We need the rotating half of a parking brake for a robot joint. It sits on a 15.01 mm motor shaft, and a sprung pin drops in beside it to stop the shaft.

Heights count from the bearing face below. A wave spring, 15.4 to 18.4 mm across, works at a height of 2.6 mm and pushes with 50, 150 or 250 N, depending on joint size. A 15 × 1 retaining ring has its underside at 3.8 mm.

The pin is 2.96 mm thick and radial, with its axis at 3.5 mm. Its tip stands at radius 12.9 mm when drawn and 11.1 mm when dropped. Only 0.5 N holds it in. The well around is 26 mm across.

The largest joint needs 0.35 N m held. A pin dropping at speed must not stop the shaft dead. The shaft may turn 100° at most before it is caught. Quantity: 1,200 a year.

The part has to hold 0.35 N m, yet slip when caught at speed. So it is a loose disc, bored 15.3 mm and clamped between spring and retaining ring. Two faces at a friction of 0.15, 250 N and 8.4 mm radius give 0.63 N m.

Four arms catch the shaft within 90°. Eight arms of this width would leave gaps only 2 mm wider than the pin, which has to drop into them while the shaft turns.

The arms widen outward, from about 3 mm at the root to 4.6 mm at the tip. A parallel arm would meet the pin's tip at about 18° and push it out against its 0.5 N spring. The flared one bears on the pin's side. The tips clear the well by 0.7 mm, and the 10.3 mm root radius clears the dropped pin by 0.8 mm.

It is laser cut from 1.2 mm stainless sheet, which fills the space between spring and ring, and tumbled to take off the burr. At 53 N an arm's root sees about 50 MPa.

The part in build123d (millimetres):

```python
"""Brake star. Z = 0 is its underside, which lies 2.6 above the bearing face."""

from build123d import *

STAR_T = 1.2
STAR_TIP = 12.2
STAR_ROOT = 10.3
STAR_ARM = (2, 4.6)
STAR_ARMS = 4
STAR_BORE = 15.3


def outline(corners, plane=Plane.XY):
    """A face from its corners (u, v); a third number rounds that corner, or chamfers it if it is negative."""
    with BuildSketch() as face:
        with BuildLine():
            Polyline(*[c[:2] for c in corners], close=True)
        make_face()
        for u, v, size in (c for c in corners if len(c) > 2 and c[2]):
            corner = face.vertices().sort_by_distance((u, v, 0))[0]
            fillet(corner, size) if size > 0 else chamfer(corner, -size)
    return plane * face.sketch


def brake_star_face():
    with BuildSketch() as star:
        Circle(STAR_ROOT)
        with PolarLocations(0, STAR_ARMS):
            add(outline([(9, -STAR_ARM[0] / 2), (STAR_TIP, -STAR_ARM[1] / 2, 0.4), (STAR_TIP, STAR_ARM[1] / 2, 0.4), (9, STAR_ARM[0] / 2)]))
        Circle(STAR_BORE / 2, mode=Mode.SUBTRACT)
    return star.sketch


with BuildPart() as star:
    extrude(brake_star_face(), STAR_T)

result = star.part
```
